On the end of a grinder motor's shaft, this worm drives a bronze wheel of 25 right-hand teeth (normal module 2, 20° pressure angle, 51 mm pitch diameter, 15 mm face, cut with 0.3 mm of backlash) at 40.5 mm centres, in oil. The shaft end is 14 mm across and 31 mm long from a 20 mm shoulder, with a 5 mm key, 20 mm long, standing 2 mm proud, and an M5 end screw with an 18 mm washer; the wheel's middle is 16 mm from the shoulder. The motor turns at 1,400 rpm and gives 5.1 N m, the wheel must turn at 168 rpm, and the thrust is 1.4 kN, or 2.9 kN at a stall. The worm enters the mesh free end first when the motor is fitted, in a room 39 mm wide. Output is 3,000 a year.

Twenty-five teeth and 8.33:1 call for three starts. As 3 and 25 share no factor, every thread meets every tooth, which evens out the wear.

Centres of 40.5 mm and a 51 mm wheel leave a 30 mm reference diameter, so the tip is 34 mm and the root 25 mm. Over the keyway 12.5 - 9.3 = 3.2 mm of steel remains. The lead angle is 11.5°.

The wheel's tips cut the worm's outside over about 29 mm, so a length of 32 mm covers the whole mesh. It is also 1 mm longer than the shaft end, so the screw's washer clamps the worm and not the shaft.

The flanks slide under load, so the steel is 16MnCr5, case-hardened, with the flanks polished afterwards. A 2 mm long chamfer on the free end helps the threads find the teeth.

The model, in CadQuery:

```python
"""Worm. Three right-hand starts with straight flanks, polished after hardening instead of ground.

The origin is on the axis at mid-length, 16 mm from the shaft's shoulder; the free end is at +z.
"""

from math import asin, atan, cos, pi, radians, tan
import cadquery as cq

MODULE = 2
STARTS = 3
PRESSURE = 20
WORM_D = 30
WORM_L = 32
WORM_BORE = 14
WORM_KEY = 5
WORM_KEYWAY = 9.3
LEAD_ANGLE = asin(STARTS * MODULE / WORM_D)
LEAD = pi * WORM_D * tan(LEAD_ANGLE)
FLANK = atan(tan(radians(PRESSURE)) / cos(LEAD_ANGLE))
WORM_TIP = WORM_D / 2 + MODULE
WORM_ROOT = WORM_D / 2 - 1.25 * MODULE
WORM_GAP = LEAD / STARTS / 2 - 2.5 * MODULE * tan(FLANK)
WORM_OUT = [(WORM_ROOT - 0.5, WORM_L / 2), (WORM_TIP, WORM_L / 2 - 2), (WORM_TIP, -WORM_L / 2)]


def to_axis(points, radius=0):
    """Closes a half section on the axis, or on a bore."""
    return [(radius, points[0][1]), *points, (radius, points[-1][1])]


out = WORM_TIP + 0.3
mouth = WORM_GAP / 2 + (out - WORM_ROOT) * tan(FLANK)
channel = (
    cq.Workplane("XZ")
    .polyline([(WORM_ROOT, -WORM_GAP / 2), (out, -mouth), (out, mouth), (WORM_ROOT, WORM_GAP / 2)])
    .close()
    .sweep(cq.Wire.makeHelix(LEAD, LEAD, WORM_D / 2), isFrenet=True, transition="transformed")
)

part = (
    cq.Workplane("XZ")
    .polyline(to_axis(WORM_OUT, WORM_BORE / 2))
    .close()
    .revolve(360, (0, 0, 0), (0, 1, 0))
)
for turns in (-1, 0):
    for start in range(STARTS):
        part = part.cut(
            channel.rotate((0, 0, 0), (0, 0, 1), 180 + start * 360 / STARTS).translate((0, 0, turns * LEAD))
        )

keyway = cq.Workplane("XY").box(WORM_KEYWAY, WORM_KEY, 100, centered=(False, True, True))

result = part.cut(keyway)
```
